The output member of a robot joint takes torque from a pinion and turns the robot's next link: 7.85 N m at the peak, 1.96 N m steadily. Heights are from the front mounting face, positive outward. The pinion has 13 teeth, module 0.5, 20°, shift +0.4, on an axis 13.25 mm away, from -16.6 to -9.2 mm; the ratio is 40:13. Two bearings carry the part: 8 × 12 × 2.5 mm from -0.3 to 2.2, inner ring 9.2 mm across, and 10 × 19 × 5 mm from -21.8 to -16.8, inner ring 12.9 mm across. Another gear passes 4.87 mm from the axis at -4.5 to -2.4 mm. The link's horn needs a 30-tooth V spline of 7.96 mm, 80°, ending at +7, with an M3 screw. A sensor carrier with a 5.95 × 4 mm stem enters the inner end. 3,000 a year.

Wheel, shaft and spline are one piece, so no joint has to hold 7.85 N m. It is 16MnCr5: turned from both ends, hobbed, rotary-broached on the spline, case-hardened, ground on both journals and nickelled.

The wheel has 40 teeth with a shift of -0.4 and a 7 mm face, inside the pinion's length. The tooth force is 7.85/0.01 = 785 N.

The hub is 9 mm: it backs the front inner ring without touching the outer one, and clears the passing gear by 0.37 mm. Below, an 11.6 mm shoulder does the same for the larger bearing. Both journals are 0.004 mm over size, for a light press.

The front bearing has to slide over the spline, which its 8 mm bore just allows. The spline ends in a round groove of 7.1 mm, where the broach's chips break off; the groove begins just above the bearing. There, with the M3 hole, torsion is 16 × 7,850 × 7.1/(π(7.1⁴ - 3⁴)) = 115 MPa.

A dot on the spline's end marks zero.

The model, in build123d:

```python
"""Output gear. Wheel, hub, both journals and the spline in one piece."""

import math
from collections import namedtuple
from build123d import *

CENTRE_THREAD = 3
CENTRE_CORE = 2.5
DECK_TOP = -16.8
LEAD_IN = 0.3
CEILING = -0.3
Gear = namedtuple("Gear", "module teeth shift")
PRESSURE_ANGLE = 20
OUTPUT_WHEEL = Gear(0.5, 40, -0.4)
BACKLASH, ROOT_FILLET = 0.02, 0.4  # off each tooth; in modules
SPLINE_TEETH, SPLINE_D, SPLINE_ROOT_D, SPLINE_LAND = 30, 7.96, 7.16, 0.09  # servo horn spline 30T: a V serration of 80 degrees
SPLINE_TIP, SPLINE_CHAMFER, SPLINE_SINK = 7, 0.5, 0.6
SPLINE_END, RUN_OUT_R, RUN_OUT_D = 2.8, 0.5, 7.1  # the grooves end in a round chip groove instead of fading out
SPLINE_THREAD_DEPTH, SPLINE_DRILL_DEPTH = 6, 8
INDEX_X, INDEX_D, INDEX_DEPTH = -2.8, 0.6, 0.2  # the zero dot on the spline's end
HUB_D, HUB_ROOT, HUB_RING_D, HUB_RING = 9, 0.5, 11.6, 0.2
OUTPUT_WHEEL_TOP, OUTPUT_WHEEL_WIDTH = -9.5, 7
Bearing = namedtuple("Bearing", "bore outside width inner_land outer_land z")
FRONT_BEARING = Bearing(8, 12, 2.5, 9.2, 10.9, CEILING)  # MR128
LOWER_BEARING = Bearing(10, 19, 5, 12.9, 16, DECK_TOP - 5)  # 6800
JOURNAL_PRESS = 0.004
SHAFT_END, SHAFT_BORE_D, SHAFT_BORE_DEPTH, SHAFT_CORE_D, SHAFT_CORE_DEPTH = -21.5, 6, 5, 5.8, 14


def tip_d(gear):
    return gear.module * (gear.teeth + 2 + 2 * gear.shift)


def root_d(gear):
    return gear.module * (gear.teeth - 2.5 + 2 * gear.shift)


def polar(radius, degrees, about=(0, 0)):
    return about[0] + radius * math.cos(math.radians(degrees)), about[1] + radius * math.sin(math.radians(degrees))


def rounded(corners):
    """A face through corners (x, y, radius), each rounded by its own radius."""
    runs = []
    for before, (x, y, radius), after in zip([corners[-1], *corners], corners, [*corners[1:], corners[0]]):
        corner = Vector(x, y)
        back, on = ((Vector(*p[:2]) - corner).normalized() for p in (before, after))
        half = math.radians(back.get_angle(on)) / 2
        reach = radius / math.tan(half)
        runs.append((corner + back * reach, corner + (back + on).normalized() * (radius / math.sin(half) - radius), corner + on * reach))
    edges = []
    for (start, middle, end), following in zip(runs, [*runs[1:], runs[0]]):
        if start != end:
            edges.append(Edge.make_three_point_arc(start, middle, end))
        if end != following[0]:
            edges.append(Edge.make_line(end, following[0]))
    face = Face(Wire(edges))
    return face if face.normal_at().Z > 0 else -face


def prism(outline, z0, z1, mode=Mode.ADD):
    """Extrudes an outline between two heights of the part that is being built."""
    return extrude(outline.moved(Pos(Z=z0)).faces(), z1 - z0, dir=(0, 0, 1), mode=mode)


def bore(places, diameter, z0, z1, sink=0, drilled=None):
    """Holes from the mouth at z0 to z1, with a lead-in; drilled: (core diameter, z) goes on to a drill's point."""
    way, radius = math.copysign(1, z1 - z0), diameter / 2
    wall = [(radius + sink, z0), (radius, z0 + way * sink)] if sink else [(radius, z0)]
    floor = [(drilled[0] / 2, z1), (drilled[0] / 2, drilled[1]), (0, drilled[1] + way * 0.3 * drilled[0])] if drilled else [(0, z1)]
    tool = Solid.revolve(Face(Wire.make_polygon([(r, 0, z) for r, z in [(0, z0), *wall, (radius, z1), *floor]])), 360, Axis.Z)
    with Locations(*places):
        add(tool, mode=Mode.SUBTRACT)


def tooth_outline(gear):
    """Involute teeth, the first on +X."""
    angle, pitch = math.radians(PRESSURE_ANGLE), gear.module * gear.teeth / 2
    base, tip, root = pitch * math.cos(angle), tip_d(gear) / 2, root_d(gear) / 2
    thick = gear.module * (math.pi / 2 + 2 * gear.shift * math.tan(angle)) - BACKLASH

    def flank(radius, centre, side):
        pressure = math.acos(min(base / radius, 1))
        half = thick / (2 * pitch) + math.tan(angle) - angle - math.tan(pressure) + pressure
        return polar(radius, centre + side * math.degrees(half))

    step, edges = 360 / gear.teeth, []
    start = max(base, root + ROOT_FILLET * gear.module)
    for centre in (k * step for k in range(gear.teeth)):
        rising, falling = ([flank(r, centre, side) for r in (start, (start + tip) / 2, tip)] for side in (-1, 1))
        edges += [Edge.make_three_point_arc(*rising), Edge.make_three_point_arc(rising[2], polar(tip, centre), falling[2]), Edge.make_three_point_arc(*falling[::-1])]
        edges.append(Edge.make_three_point_arc(falling[0], polar(root, centre + step / 2), flank(start, centre + step, -1)))
    return Face(Wire(edges))


def spline_groove(k):
    """The corners of a V groove, drawn on a little past the tips; the first groove is on +X."""
    tip, root, step, past = SPLINE_D / 2, SPLINE_ROOT_D / 2, 360 / SPLINE_TEETH, 0.03
    mouth, foot = step / 2 - math.degrees(SPLINE_LAND / 2 / tip), math.degrees(SPLINE_LAND / 2 / root)
    mouth += (mouth - foot) * past / (tip - root)
    return [polar(radius, k * step + angle) for radius, angle in ((tip + past, -mouth), (root, -foot), (root, foot), (tip + past, mouth))]


def turned(profile, mode=Mode.ADD):
    """Revolves a profile of (radius, z) or (radius, z, corner radius) about Z."""
    return revolve(Plane.XZ * rounded([(*corner, 0)[:3] for corner in profile]), Axis.Z, mode=mode)


lower, front = ((bearing.bore + JOURNAL_PRESS) / 2 for bearing in (LOWER_BEARING, FRONT_BEARING))
hub, ring, spline = HUB_D / 2, HUB_RING_D / 2, SPLINE_D / 2
ring_top = OUTPUT_WHEEL_TOP + HUB_RING
with BuildPart() as gear:
    turned([
        (0, SHAFT_END), (lower - LEAD_IN, SHAFT_END), (lower, SHAFT_END + LEAD_IN), (lower, DECK_TOP), (ring, DECK_TOP), (ring, ring_top), (hub, ring_top, HUB_ROOT),
        (hub, FRONT_BEARING.z), (front, FRONT_BEARING.z), (front, SPLINE_END), (spline, SPLINE_END), (spline, SPLINE_TIP - SPLINE_CHAMFER), (spline - SPLINE_CHAMFER, SPLINE_TIP), (0, SPLINE_TIP),
    ])
    with Locations((0, 0, SPLINE_END)):
        Torus(RUN_OUT_D / 2 + RUN_OUT_R, RUN_OUT_R, mode=Mode.SUBTRACT)
    prism(Sketch([Face(Wire.make_polygon(spline_groove(k))) for k in range(SPLINE_TEETH)]), SPLINE_END, SPLINE_TIP, Mode.SUBTRACT)
    prism(tooth_outline(OUTPUT_WHEEL), OUTPUT_WHEEL_TOP - OUTPUT_WHEEL_WIDTH, OUTPUT_WHEEL_TOP)
    bore([(0, 0)], CENTRE_THREAD, SPLINE_TIP, SPLINE_TIP - SPLINE_THREAD_DEPTH, SPLINE_SINK, (CENTRE_CORE, SPLINE_TIP - SPLINE_DRILL_DEPTH))
    bore([(0, 0)], SHAFT_BORE_D, SHAFT_END, SHAFT_END + SHAFT_BORE_DEPTH, LEAD_IN, (SHAFT_CORE_D, SHAFT_END + SHAFT_CORE_DEPTH))
    bore([(INDEX_X, 0)], INDEX_D, SPLINE_TIP, SPLINE_TIP - INDEX_DEPTH / 2, drilled=(INDEX_D, SPLINE_TIP - INDEX_DEPTH))

result = gear.part
```
